On a weight machine the user pins the load through an open window. Above the weights rides a carriage with a pulley and the two strands of its cable, and fingers must not reach these through the window while the stack is at rest. The same piece anchors the cord of the selector pin.

Datum: the centre of the carriage plate's top face, z up, y to the rear.
- The plate is mild steel, 310 wide, with its front edge at y = -50. It is painted black after welding.
- The window is 108 wide and reaches up to z = 168. It is in the tower's front wall, whose inner face is at y = -106, with screw heads that stand in to y = -102.5.
- The pulley is 114 in diameter, centred at z = 80. Its bolt ends at y = -35.
- At the top of the lift a fixed shelf lies at z = 196, with its front edge at y = -45.
- The cord is 2.5 mm thick and must be tied beside the window, so that it crosses only on its way to the pin, at the window's middle.

Allow for a 100 N tug on the cord. 200 a year.

A plate standing on the carriage, with its top and side edges bent forward, does both jobs and moves with it. It is 3 mm mild steel, laser cut and bent, welded shut at the two upper corners where the bent edges meet, welded to the carriage along its lower edge and painted with it.

It is 170 mm high, which just covers the window's top at 168 mm, and stays below the shelf at full lift. The height alone stops only a level reach: the wall is 58 mm in front of the plate, and fingers that slant upward would pass over a flat plate's top to the cable's strands. So the top edge is bent 50 mm forward over its full width, to y = -98, which leaves 8 mm to the wall and 4.5 mm to the screw heads. At 190 mm wide it overlaps the window by 41 mm on each side, against fingers that reach in at a slant. The width alone does not stop a hand, which the window lets in: fingers bent round a flat plate's side edge would need only some 60 mm to a strand, which runs 54 mm from the middle. So both side edges are also bent 50 mm forward, over their full height, which leaves 7 mm to the wall there. It stands with its back at y = -45, so it clears the pulley's bolt by 10 mm and its weld still lands on the plate.

The cord's hole is 4 mm, 80 mm to one side and 115 mm up, outside the window's edge at 54 mm. The cord is knotted behind it. A plain knot in 2.5 mm cord is only about 7 mm across, and the tug could draw it through a 7 mm hole; 4 mm holds the knot and still passes the cord. A 100 N tug there bends the foot with 11.5 N m, or about 40 MPa over the 190 mm width. The bends have an inside radius of 3 mm, and the side edges' lower front corners are rounded to 6 mm.

The model, in OpenSCAD:

```openscad
// Shield, from the middle of its lower edge on the back face, 45 mm in front of the carriage plate's centre; here y is up and z points to the front.

$fn = 96;

SHIELD_W = 190;
SHIELD_H = 170;
SHIELD_T = 3;
SHIELD_EDGE = 50;  // top and side edges, bent this far forward of the front face
BEND_R = 3;  // inside
TETHER_EYE = [-80, 115];
CORNER_R = 6;  // lower front corners of the side edges

eps = 0.01;

// Block on y = 0 and z = 0, with its back edges rounded by r at the sides and
// the top, and its lower front edge by front_r
module bent_block(w, h, d, r, front_r = 0) {
    intersection() {
        // Seen from above
        translate([0, h, 0])
            rotate([90, 0, 0])
                linear_extrude(h)
                    hull() {
                        for (side = [-1, 1])
                            translate([side * (w / 2 - r), r])
                                circle(r);
                        translate([-w / 2, r])
                            square([w, d - r]);
                    }

        // Seen from the side
        rotate([90, 0, 90])
            linear_extrude(w, center = true)
                hull() {
                    translate([h - r, r])
                        circle(r);
                    square([h - r, d - front_r]);
                    translate([front_r, r])
                        square([h - front_r, d - r]);
                    if (front_r > 0)
                        translate([front_r, d - front_r])
                            circle(front_r);
                }
    }
}

difference() {
    bent_block(SHIELD_W, SHIELD_H, SHIELD_T + SHIELD_EDGE, BEND_R + SHIELD_T, CORNER_R);

    // The room within the bent edges, which are welded together at the upper corners
    translate([0, -eps, SHIELD_T])
        bent_block(SHIELD_W - 2 * SHIELD_T, SHIELD_H - SHIELD_T + eps, SHIELD_EDGE + eps, BEND_R);

    // Round holes
    translate([TETHER_EYE[0], TETHER_EYE[1], -eps])
        cylinder(d = 4, h = SHIELD_T + 2 * eps);
}
```
